We need the lower longitudinal member of a tracked robot's side frame, 80 a year. It carries four welded pivot pins for the suspension arms.

Measure x from the middle of the wheelbase, y from the robot's middle plane and z from the ground. The pins are 19.9 mm thick, run along y, and sit at x -333, -33, 267 and 333, all at z 182. They go in from outside, until a 40 mm collar meets the hull side. The member stands on the belly plate at z 156 and is welded to the 3 mm hull side, whose inner face is at y 362. Floor beams butt against it at y 332. Posts and diagonals are cut to land on its top. The belly's rear wall is at x -702, and its floor turns up at x 578.

Worst case, a rear pin carries 5.3 kN, centred 51 mm outside y 362. In a fire the frame may reach 1000 °C, with a quarter of that load.

The pins need two walls to hold them against tilting, so I take a box tube, 30 wide to fill the space between hull side and floor beams. Height follows from the pins. A 30 mm tube would end at z 186 and a pin's hole reaches z 192. At 50 mm there are 16 mm below the hole and 14 above.

The inner wall takes 5.3 × 51 / 28.5 = 9.5 kN. On 20 × 3 mm that is 158 MPa, under the 205 MPa yield of 304 stainless. Hot, the quarter load still makes 40 MPa, about all that this steel has left at 1000 °C, so a furnace test must confirm it.

The tube is sawn square to 1269 mm, from x -697 to 572, which clears the belly's folds at both ends. Four 20 mm holes are drilled right through, so each pin reaches both walls. It is welded to the inner wall at its end and to the hull side round its collar. The outer wall is shut in behind the hull side, and only bears on the pin.

The model, in build123d:

```python
"""Sill. x is measured from the middle of the wheelbase; y and z from the tube's own middle, which stands at y 347 and z 181 in the robot."""

import math
from build123d import *

THREAD_BUSHES = {5: (10, 16, 11), 6: (12, 20, 14), 8: (14, 22, 15), 16: (25, 40, 30)}  # blind bushes for thin walls, welded in at their chamfers and dressed flush: hole, length, depth of thread
HULL_REAR = -705
HULL_BOTTOM = 153
HULL_T = 3
KEEL_END = 578
TUBE = 30
TUBE_WALL = 3
SILL_H = 50
FRAME_REAR = HULL_REAR + HULL_T
FRAME_FLOOR = HULL_BOTTOM + HULL_T
SILL_X = (FRAME_REAR + 5, KEEL_END - 6)
WHEEL_X = (-450, -150, 150, 450)
ARM_REACH = 117
PIVOT_Z = 182
SHOCK_L = 190
SHOCK_STROKE = 20
SHOCK_TOP_Z = 372
END_EYE, MIDDLE_EYE = (52, 36), (52, 0)  # spring eye: toward the wheel and up, from the pivot


def corner_angle(a, b, c):
    """The angle between sides a and b of a triangle."""
    return math.degrees(math.acos((a * a + b * b - c * c) / (2 * a * b)))


def station(wheel_x):
    """A road wheel's pivot, the way from there to the wheel, its spring's lower and upper eyes, and its swing to the bump stop."""
    way, (out, up) = (1 if wheel_x == WHEEL_X[-1] else -1), END_EYE if wheel_x in (WHEEL_X[0], WHEEL_X[-1]) else MIDDLE_EYE
    pivot = (wheel_x - way * ARM_REACH, PIVOT_Z)
    eye = (pivot[0] + way * out, PIVOT_Z + up)
    top = (eye[0] - way * math.sqrt(SHOCK_L ** 2 - (SHOCK_TOP_Z - eye[1]) ** 2), SHOCK_TOP_Z)
    sides = math.dist(pivot, eye), math.dist(pivot, top)
    return pivot, way, eye, top, corner_angle(*sides, SHOCK_L) - corner_angle(*sides, SHOCK_L - SHOCK_STROKE)


STATIONS = [station(x) for x in WHEEL_X]


def circles(d, points, plane=Plane.XY):
    with BuildSketch() as sketch:
        with Locations(*points):
            Circle(d / 2)
    return plane * sketch.sketch


def cut(sketch, depth=None):
    """Takes the sketch out of the part being built: right through, or to a depth below its plane."""
    extrude(sketch, amount=-depth if depth else 2000, both=not depth, mode=Mode.SUBTRACT)


def drill(d, points, plane=Plane.XY, depth=None):
    cut(circles(d, points, plane), depth)


def tube_section(width, height, wall, plane=Plane.YZ):
    with BuildSketch() as sketch:
        RectangleRounded(width, height, wall + 1)
        RectangleRounded(width - 2 * wall, height - 2 * wall, 1, mode=Mode.SUBTRACT)
    return plane * sketch.sketch


def frame_tube(x0, x1, height=TUBE, wall=TUBE_WALL, pins=(), bushes=(), size=6):
    """A length of box tube: holes (x, z) right through for welded pins, holes (x, y) in the upper wall for thread bushes."""
    with BuildPart() as tube:
        extrude(tube_section(TUBE, height, wall, Plane.YZ.offset(x0)), amount=x1 - x0)
        if pins:
            drill(20, pins, Plane.XZ)
        if bushes:
            drill(THREAD_BUSHES[size][0], bushes, Plane.XY.offset(height / 2), wall + 1)
    return tube.part


result = frame_tube(*SILL_X, SILL_H, pins=[(s[0][0], PIVOT_Z - FRAME_FLOOR - SILL_H / 2) for s in STATIONS])
```
